Carry a worm wheel in its gearbox and pass its torque to the lifting arm. Measure along the pivot from the gearbox's middle plane. Two bearings, 17 × 26 × 5, lie from 9 to 14 mm on either side. The bronze wheel has a 20 mm bore from −5 to +8 and a keyway for a 4 mm key, 12 long, that sits 2.5 deep in your part. The arm's two cheeks stand 16.5 mm out on either side and are driven by a loose hexagon bar, 10 mm across flats, which is pushed through everything from the side at assembly. A screw and a washer at each end of the bar then clamp the cheeks inward. The room round the wheel is 43.5 mm across. Torque is 5 N m, 8 at peak, swinging slowly through 70°. The inside is greased. Build rate is 40 robots a year, one each.

A hexagon through the middle lets the arm come off by pulling one bar, so the hub is a sleeve: turned from both ends, then broached to 10.05 mm across flats. Free-cutting steel suits both cuts, and the load is modest. At 8 N m the key carries 8 / 0.010 = 800 N on about 8 × 2.5 mm of flank, or 40 MPa.

The keyway lies over a flat of the hexagon. That leaves 2.5 mm of steel under it; over a corner it would be 1.7.

The wheel is pressed onto a 20.03 mm seat against a 24 mm shoulder. The 17 mm journals start 8.9 mm from the middle, which gives 0.1 mm of end play at each bearing. The hub ends at 16.4, just short of the cheeks, so the fork slips over it. The screws then draw each cheek in by about 0.1 mm until the two grip the hub, which does no harm, as it turns with them. Blackening is enough inside a greased housing. The hexagon and the hub's ends lie outside the sealed bearings, so grease them and the bar at assembly, or rust could hold the bar fast.

The part in FreeCAD (millimetres):

```python
"""Wheel hub."""

from math import cos, pi, sin
import FreeCAD as App
import Part
from FreeCAD import Vector

PLAY = 0.05
FLOAT = 0.2  # end play in all, half of it at each bearing
B6803 = (17, 26, 5)
WORM_FACE = 10
WHEEL_BORE = 20
WHEEL_BOSS_L = 3
WHEEL_KEY, WHEEL_KEY_L, WHEEL_KEY_DEPTH = 4, 12, 2.5  # DIN 6885
WHEEL_SPAN = 9
HEX = 10
FORK_IN = 16.5
Y = Vector(0, 1, 0)
Z = Vector(0, 0, 1)
LEAD_IN = 0.3


def half_section(points):
    points = [Vector(r, 0, z) for r, z in points]
    return Part.Face(Part.makePolygon(points + points[:1]))


HUB_END, HUB_STEP = FORK_IN - 0.1, WHEEL_SPAN - FLOAT / 2
WHEEL_FROM, WHEEL_TO, HUB_SHOULDER = -WORM_FACE / 2, WORM_FACE / 2 + WHEEL_BOSS_L, 19.5
COLLAR_FROM = WHEEL_FROM - 2.5
BEARING_R, SHOULDER_R, COLLAR_R = B6803[0] / 2, HUB_SHOULDER / 2, 24 / 2
WHEEL_R, BORE_R = (WHEEL_BORE + 0.03) / 2, HEX / 2

# (radius, z) up the outside, then down the bore
WHEEL_HUB = [
    (BEARING_R - LEAD_IN, -HUB_END),
    (BEARING_R, -HUB_END + LEAD_IN),
    (BEARING_R, -HUB_STEP),
    (SHOULDER_R - LEAD_IN, -HUB_STEP),
    (SHOULDER_R, -HUB_STEP + LEAD_IN),
    (SHOULDER_R, COLLAR_FROM),
    (COLLAR_R - LEAD_IN, COLLAR_FROM),
    (COLLAR_R, COLLAR_FROM + LEAD_IN),
    (COLLAR_R, WHEEL_FROM - LEAD_IN),
    (COLLAR_R - LEAD_IN, WHEEL_FROM),
    (WHEEL_R, WHEEL_FROM),
    (WHEEL_R, WHEEL_TO),
    (SHOULDER_R, WHEEL_TO),
    (SHOULDER_R, HUB_STEP - LEAD_IN),
    (SHOULDER_R - LEAD_IN, HUB_STEP),
    (BEARING_R, HUB_STEP),
    (BEARING_R, HUB_END - LEAD_IN),
    (BEARING_R - LEAD_IN, HUB_END),
    (BORE_R + LEAD_IN, HUB_END),
    (BORE_R, HUB_END - LEAD_IN),
    (BORE_R, -HUB_END + LEAD_IN),
    (BORE_R + LEAD_IN, -HUB_END),
]
WHEEL_KEY_AT, WHEEL_KEY_FLOOR = (WHEEL_FROM + WHEEL_TO) / 2, WHEEL_BORE / 2 - WHEEL_KEY_DEPTH

hub = half_section(WHEEL_HUB).revolve(Vector(0, 0, 0), Z, 360)

corner_r = (HEX + PLAY) / 2 / cos(pi / 6)
corners = [Vector(corner_r * cos(k * pi / 3), corner_r * sin(k * pi / 3), -HUB_END) for k in range(6)]
hexagon = Part.Face(Part.makePolygon(corners + corners[:1])).extrude(Z * (2 * HUB_END))
hub = hub.cut(hexagon)

# over a flat of the hexagon
key_r = (WHEEL_KEY - 0.02) / 2
low, high = WHEEL_KEY_AT - WHEEL_KEY_L / 2, WHEEL_KEY_AT + WHEEL_KEY_L / 2
a = Vector(-key_r, WHEEL_KEY_FLOOR, low + key_r)
b = Vector(key_r, WHEEL_KEY_FLOOR, low + key_r)
c = Vector(key_r, WHEEL_KEY_FLOOR, high - key_r)
d = Vector(-key_r, WHEEL_KEY_FLOOR, high - key_r)
slot = Part.Wire([
    Part.Arc(a, Vector(0, WHEEL_KEY_FLOOR, low), b).toShape(),
    Part.LineSegment(b, c).toShape(),
    Part.Arc(c, Vector(0, WHEEL_KEY_FLOOR, high), d).toShape(),
    Part.LineSegment(d, a).toShape(),
])
hub = hub.cut(Part.Face(slot).extrude(Y * WHEEL_KEY))

result = hub
Part.show(result)
```
